This is the middle section of a waterproof boat servo's housing, between two 40 × 20 mm covers with 1.2 mm corner radii. Datum: plan centre, heights from the lower gasket face. The upper gasket face is at 20 mm, and both gaskets are 1.2 mm wide. A gear deck, 37.4 × 17.4 mm with its corners notched round the screws, must rest at 18.5. The lower cover's spigot, of the same plan, stops at 1.0. Four 2 mm screws pass at (±17.75, ±7.75).

A 15.4 mm motor stands at x = 9.75 up to 17.3 and gives off 6 W that has to reach the outside. A circuit board, 19 × 16.2 mm and centred at x = -8.5, with its two outer corners cut off by 2.8 mm to clear the screws, comes in from below; its top, at 4.0, needs something to lie against. Above it, at x = -10, a potentiometer's lugs reach 8.15 mm to each side. The outside gets wet. We build 20,000 a year.

Heat and a constant plan both point to an aluminium extrusion in 6063, sawn to length, milled at the ends and anodised. The section brings everything that runs the full height: 1.7 mm walls, which leave 8.3 mm each side for the potentiometer's 8.15, scallops for the screws, and two cradle arcs round the motor. The arcs have a radius of 7.9 mm, so 0.2 mm is left for heat-sink paste, and they merge with the side walls to give heat a short way out.

Milling adds a pocket of 37.6 × 17.6 mm at each end, 1.5 mm deep above and 1.0 mm below. The pocket floors are the stops for deck and spigot. A 0.3 mm lead-in leaves a 0.9 mm land for each gasket. Four ribs at x = -13.4 and -2.2 are cut back to 4.2 mm, so the board's top has 0.2 mm of play under them.

The part in CadQuery (millimetres):

```python
"""Middle case. The lower gasket face, from which the brief counts heights, is at z = 7 here."""

from math import copysign
import cadquery as cq

CASE_L, CASE_W, CASE_R = 40, 20, 1.2
MIDDLE_Z0, MIDDLE_Z1 = 7, 27
GASKET_W = 1.2
LEAD_IN = 0.3
MOTOR_X = 9.75
SCREW_X, SCREW_Y = 17.75, 7.75
CORNERS = [(i * SCREW_X, j * SCREW_Y) for i in (-1, 1) for j in (-1, 1)]
SCREW_HOLE_D = 2.2
MIDDLE_WALL = 1.7
POCKET_L, POCKET_W, POCKET_R = CASE_L - 2 * GASKET_W, CASE_W - 2 * GASKET_W, 1.6
SPIGOT_Z = 8
DECK_Z0 = 25.5
CRADLE_T, CRADLE_GAP, CRADLE_END_X, CRADLE_PLAY = 1.2, 7, 14, 0.2  # the play is filled with heat-sink paste
LEDGE_X, LEDGE_W, LEDGE_Y = (-13.4, -2.2), 1.6, 7.1  # ribs that the board lies against
MOTOR_D = 15.4
BOARD_Z = 10
BOARD_T = 1
BOARD_PLAY = 0.2


def middle_extrusion():
    """The extrusion: motor cradle, four board ribs and a screw way in each corner."""
    height = MIDDLE_Z1 - MIDDLE_Z0
    base = cq.Workplane("XY", origin=(0, 0, MIDDLE_Z0))
    bore = MOTOR_D / 2 + CRADLE_PLAY
    cradle = (
        base.center(MOTOR_X, 0).circle(bore + CRADLE_T).circle(bore).extrude(height)
        .cut(base.rect(CASE_L, CRADLE_GAP).extrude(height))
        .cut(base.center(CRADLE_END_X + CASE_W / 2, 0).rect(CASE_W, CASE_W).extrude(height))
    )
    ledges = (
        base.pushPoints([(x, side * (LEDGE_Y + 1)) for x in LEDGE_X for side in (-1, 1)])
        .rect(LEDGE_W, 2)
        .extrude(height)
    )
    hollow = (
        base.rect(CASE_L - 2 * MIDDLE_WALL, CASE_W - 2 * MIDDLE_WALL).extrude(height)
        .union(base.pushPoints(CORNERS).circle(SCREW_HOLE_D / 2).extrude(height))
        .cut(cradle)
        .cut(ledges)
        .edges("|Z")
        .filter(
            lambda e: abs(e.Center().x) < SCREW_X - 2
            and abs(e.Center().y) < CASE_W / 2 - MIDDLE_WALL - 0.1
        )
        .fillet(0.3)
    )
    return base.rect(CASE_L, CASE_W).extrude(height).edges("|Z").fillet(CASE_R).cut(hollow)


def pocket_section(z, flare):
    return (
        cq.Sketch()
        .rect(POCKET_L + 2 * flare, POCKET_W + 2 * flare)
        .vertices()
        .fillet(POCKET_R + flare)
        .moved(cq.Location(cq.Vector(0, 0, z)))
    )


case = middle_extrusion()
for face, floor in ((MIDDLE_Z1, DECK_Z0), (MIDDLE_Z0, SPIGOT_Z)):
    pocket = (
        cq.Workplane("XY", origin=(0, 0, face))
        .rect(POCKET_L, POCKET_W)
        .extrude(floor - face)
        .edges("|Z")
        .fillet(POCKET_R)
    )
    lead_in = (
        cq.Workplane("XY")
        .placeSketch(
            pocket_section(face, LEAD_IN),
            pocket_section(face + copysign(LEAD_IN, floor - face), 0),
        )
        .loft()
    )
    case = case.cut(pocket).cut(lead_in)

board_slots = (
    cq.Workplane("XY", origin=(0, 0, MIDDLE_Z0))
    .pushPoints([(x, 0) for x in LEDGE_X])
    .rect(LEDGE_W + 1, CASE_W - 2 * MIDDLE_WALL)
    .extrude(BOARD_Z + BOARD_T + BOARD_PLAY - MIDDLE_Z0)
)
case = case.cut(board_slots)  # ribs cut back for the board

result = case
```
